A slip ring carries power across a robot's roll joint. Its stator turns with the joint by half a turn each way; its small rotor must stay still with the frame. Design the piece that holds the rotor.

- Rotor: 7.8 mm diameter, with a flat 3.2 mm from its axis over the last 8 mm. The flat faces away from the frame plate.
- Frame plate: its face lies 22.5 mm from the rotor's axis. Two M3 threads sit 4.5 mm beyond the rotor's end, 5 mm to either side.
- The turning stator's flange is 9 mm back from the rotor's end, with screw heads 1.7 mm high on it.
- Leads leave through the rotor's end.
- Drag is small: allow 0.1 N·m. The rotor runs in the stator's own bearings and must not be forced sideways.
- Yearly need: 10.

The holder must stop rotation but leave the rotor free to find its own centre. A clamp on the plate would load the slip ring's bearings. So would a loose D-shaped hole fixed to the plate: with 0.2 mm of room all round it meets the flat at one edge only, 1.9 mm off the axis, and at 0.1 N·m it pushes the rotor sideways with 52 N. So I use an arm that rides on the rotor and is stopped far from the axis. Its D-shaped hole is 7.9 mm across, with its flat 3.25 mm from the axis. That leaves 0.05 mm all round for the glue that holds it on.

The hole sits in an upright 4 mm thick, starting 0.5 mm in from the rotor's end. It therefore bears only on the flatted length and stays 4.5 mm from the stator's flange, clear of the screw heads. The leads pass straight out of the open front.

Around the hole 2.95 mm of wall remains. The upright widens to 18 mm toward the plate, and the whole arm stays 0.5 mm clear of it. From the upright's end a tongue, 4.1 mm wide and 3 mm thick, reaches 10 mm forward between the heads of two M3x6 cap screws in the plate's threads. The heads are 4.5 mm apart, so the tongue has 0.2 mm of room on either side. The arm is glued on before the joint goes together, and the tongue then slides in between the heads.

The heads stop the tongue 21 mm from the axis. At 0.1 N·m that still puts about 5 N sideways on the rotor, 13.5 mm ahead of the stator's flange, which the slip ring's data sheet must allow. Should the glue let go, the flat's edge turns the arm with about 46 N, which PA12 bears easily; that force stays between arm and rotor. Powder printing makes the L shape and the D hole without tooling. It can miss a size by 0.2 mm, so hole and tongue are eased with a file until both slide freely.

The part in CadQuery (millimetres):

```python
"""Rotor fork. Rides on the slip ring's rotor, and keeps it with the chassis by a tongue between two screw heads.
x counts from the robot's nose, and z = 0 is the frame plate's face. The rotor's axis lies at y = 0, z = -22.5; its end is at x = 270.6, with the stator toward +x."""

import math

import cadquery as cq

FIRST_LINK = 476
PIVOT = 100  # FIRST_LINK - PIVOT is the way from the robot's nose to the hinge behind the roll joint
DRIVE_PIVOT = FIRST_LINK - PIVOT
CHASSIS_IN = 22.5
ROLL_GEAR_SPAN = (79, 89)
SLIP_RING_FLANGE = (44, 2.4)
ROTOR = (7.8, 9)
ROTOR_FLAT = 3.2
FORK_W, FORK_T, FORK_TONGUE = 18, 4, (14, 4.1, 3)  # the tongue lies loose between two M3 heads, 4.5 apart
FORK_GAP, GLUE_GAP = 0.5, 0.05  # to the plate, and round the rotor
SPACER = 5

SLIP_RING_AT = ROLL_GEAR_SPAN[1] + SPACER
ROTOR_END = SLIP_RING_AT + SLIP_RING_FLANGE[1] + ROTOR[1]
FORK_AT = DRIVE_PIVOT - ROTOR_END + 0.5

(long, wide, thick), back, end = FORK_TONGUE, FORK_AT + FORK_T, FORK_GAP - CHASSIS_IN
rotor = cq.Plane(origin=(FORK_AT, 0, -CHASSIS_IN), xDir=(0, 0, -1), normal=(1, 0, 0))
tongue = cq.Workplane(origin=(back - long, 0, -FORK_GAP - thick)).box(
    long, wide, thick, centered=(False, True, False)
)

outer = ROTOR[0] / 2 + 3
bore = ROTOR[0] / 2 + GLUE_GAP
flat = ROTOR_FLAT + GLUE_GAP
half_flat = math.sqrt(bore**2 - flat**2)

fork = (
    cq.Workplane(rotor)
    .circle(outer)
    .extrude(FORK_T)
    .polyline([(0, outer), (end, FORK_W / 2), (end, -FORK_W / 2), (0, -outer)])
    .close()
    .extrude(FORK_T)
    .moveTo(flat, -half_flat)
    .threePointArc((-bore, 0), (flat, half_flat))
    .close()
    .cutBlind(FORK_T)
    .union(tongue)
)

result = fork
```
